- Closes the side of a cabinet that holds 230 V equipment. It must lock, and come right off for service without hinges.
- Datum: the cabinet's front lower corner; y runs back, z up.
- Opening: a front panel ends at y 1.5 and the cabinet's rear corner is at y 570. A fixed cover, flush with this part, starts at z 348.
- Frame, directly behind the outer skin: a rail from z 0 to 40; posts at y 1.5 to 41.5 and 528.5 to 568.5.
- Two locks with 16 mm barrels at z 297, y 80 and 490.
- Two steel hooks are spot welded inside at z 40 to 65, y 70 to 170 and 400 to 500, and rest on the rail. They let the part tilt out 3 degrees about its lower edge before it is lifted.
- Earth stud, 4 mm, at y 440, z 200.
- Carries its own weight. 20 a year.

This is a panel with one awkward demand: it must lift, yet a fixed cover sits right above it. Tilting 3 degrees about the lower edge brings the upper edge out by 347 x tan 3° = 18 mm. The stiffening lip along the top is therefore only 10 mm deep, and swings clear of the cover before the door goes up.

The lip runs between the posts, from y 45.5 to 524.5, with 4 mm to each post and a relief at both ends of the bend.

The sheet is 1.5 mm DC01, laser cut and bent once: it spot welds well, takes paint, and weighs 568 x 347 x 1.5 mm x 7.85 g/cm³ = 2.3 kg, light enough to lift off by hand. Gaps are 0.5 mm at the front and 1 mm at the top. Lock holes are 16.3 mm, and a 4 mm hole takes the pressed earth stud.

The model, in build123d:

```python
"""Door. Its origin is its own front lower corner, on the outer face and 2 behind the cabinet's corner; x runs inward. Heights in the code count from the floor, 100 below that corner."""

import math
from collections import namedtuple
from build123d import *

Room = namedtuple("Room", "x y z")
UP = (0, 0, 1)
DOWN = (0, 0, -1)
RIGHT = (1, 0, 0)
LEFT = (-1, 0, 0)
FRONT = (0, -1, 0)


def span(middle, width):
    return (middle - width / 2, middle + width / 2)


def run(start, length):
    return tuple(sorted((start, start + length)))


def mid(ends):
    return sum(ends) / 2


def size(ends):
    return ends[1] - ends[0]


def inset(ends, by):
    return (ends[0] + by, ends[1] - by)


def grid(*axes):
    xs, ys, zs = [a if isinstance(a, (tuple, list, range)) else [a] for a in axes]
    return [(x, y, z) for x in xs for y in ys for z in zs]


SHEET, PAN_SHEET = 1.5, 2  # bent with an inner radius of one thickness
TUBE = 40
LOW_W = 450
LOW_L = 1550
STEP_Y = 570
HEM_Z = 100
SEAM_Z = 447
DECK_Z, DECK_T = 600, 10
INSIDE = SHEET + TUBE / 2
NEAR_X = INSIDE
RIGHT_X = LOW_W - INSIDE
FRONT_Y = INSIDE
MID_Y = STEP_Y - INSIDE
UPPER_Z = DECK_Z - DECK_T - TUBE / 2
RIGHT_RAIL = Room(span(RIGHT_X, TUBE), (SHEET, LOW_L - SHEET), span(UPPER_Z, TUBE))
NEAR_RAIL = Room(span(NEAR_X, TUBE), inset((0, STEP_Y), 2 * SHEET), RIGHT_RAIL.z)
LOWER = (HEM_Z, SEAM_Z)
DOOR, DOOR_LIP = Room(run(0, SHEET), (2, STEP_Y), LOWER), 10  # unlocked, the door tilts out 3 degrees on its hooks, clear of the cover above, and lifts off
LOCK_Y = span(STEP_Y / 2, 410)
LOCK_Z = 397
LOCK_D = 16
PAN = Room((NEAR_RAIL.x[1], 112), inset((FRONT_Y, MID_Y), -15), (146, 545))  # its lips lie on the posts' inner faces
PAN_X = PAN.x[1] - PAN_SHEET
STUD_D = 4
EARTHS = {"Electrical pan": (Plane((PAN_X, 505, 166), FRONT, LEFT), PAN_SHEET), "Door": (Plane((SHEET, 440, 300), DOWN, RIGHT), SHEET), "Back panel": (Plane((235, LOW_L - SHEET, 300), LEFT, FRONT), SHEET)}  # bare face, sheet
CUT = Mode.SUBTRACT
BASED = (Align.CENTER, Align.CENTER, Align.MIN)
SKETCH_PLANES = {"x": Plane.YZ, "y": Plane.XZ, "z": Plane.XY}


def corner(room):
    return Location([ends[0] for ends in room])


def datum(room):
    return Locations(corner(room).inverse())


def block(x, y, z, mode=Mode.ADD):
    with Locations((mid(x), mid(y), mid(z))):
        Box(size(x), size(y), size(z), mode=mode)


def along(points, way):
    return Locations(*[Plane(p, z_dir=way).location for p in points])


def round_(d, length, points=((0, 0, 0),), way=UP, mode=Mode.ADD):
    with along(points, way):
        Cylinder(d / 2, length, align=BASED, mode=mode)


def bore(d, depth, points=((0, 0, 0),), way=UP):
    round_(d, depth, points, way, CUT)


def profile(axis, ends, points, mode=Mode.ADD):
    """An outline of (u, v) or (u, v, corner radius) across an axis, extruded between two ends."""
    with BuildSketch() as outline:
        Polygon(*[p[:2] for p in points], align=None)
        for p in points:
            if len(p) > 2 and p[2]:
                fillet(outline.vertices().sort_by_distance(p[:2])[0], p[2])
    plane = SKETCH_PLANES[axis].offset(-ends[1] if axis == "y" else ends[0])
    add(extrude(plane * outline.sketch.face(), size(ends), dir=plane.z_dir, mode=Mode.PRIVATE), mode=mode)


def folded(axis, ends, path, t=SHEET):
    """Sheet bent along a path that runs on the outside of its first bend."""
    ways = [(Vector(b) - Vector(a)).normalized() for a, b in zip(path, path[1:])]
    turns = [math.copysign(1, a.cross(b).Z) for a, b in zip(ways, ways[1:])]
    normals = [Vector(-w.Y, w.X) * turns[0] for w in ways]
    moves = [normals[0], *[(a + b) / (1 + a.dot(b)) for a, b in zip(normals, normals[1:])], normals[-1]]
    radii = [0, *[2 * t if turn == turns[0] else t for turn in turns], 0]
    inner = [(u + t * m.X, v + t * m.Y, r and 3 * t - r) for (u, v), m, r in zip(path, moves, radii)]
    profile(axis, ends, [(*p, r) for p, r in zip(path, radii)] + inner[::-1])


def flange(axis, ends, inward, path, t=SHEET):
    """An edge flange with a relief at both ends; the path starts at the outer corner, and the panel lies inward of it."""
    root, leg = Vector(path[0]) + Vector(inward) * 3 * t, (Vector(path[1]) - Vector(path[0])).normalized() * t
    profile(axis, inset(ends, -t), [(p.X, p.Y) for p in (root, Vector(path[0]), Vector(path[0]) + leg, root + leg)], CUT)
    folded(axis, ends, [(root.X, root.Y), *path], t)


def earth_hole(name):
    face, sheet = EARTHS[name]
    bore(STUD_D, sheet, [face.origin], -face.z_dir)


def between_posts(a, b):
    return inset((a, b), TUBE / 2 + 4)


with BuildPart() as door, datum(DOOR):
    block(*DOOR)
    flange("y", between_posts(FRONT_Y, MID_Y), (0, -1), [(0, SEAM_Z), (DOOR_LIP, SEAM_Z)])
    bore(LOCK_D + 0.3, SHEET, grid(0, LOCK_Y, LOCK_Z), RIGHT)
    earth_hole("Door")  # a flush stud

result = door.part
```
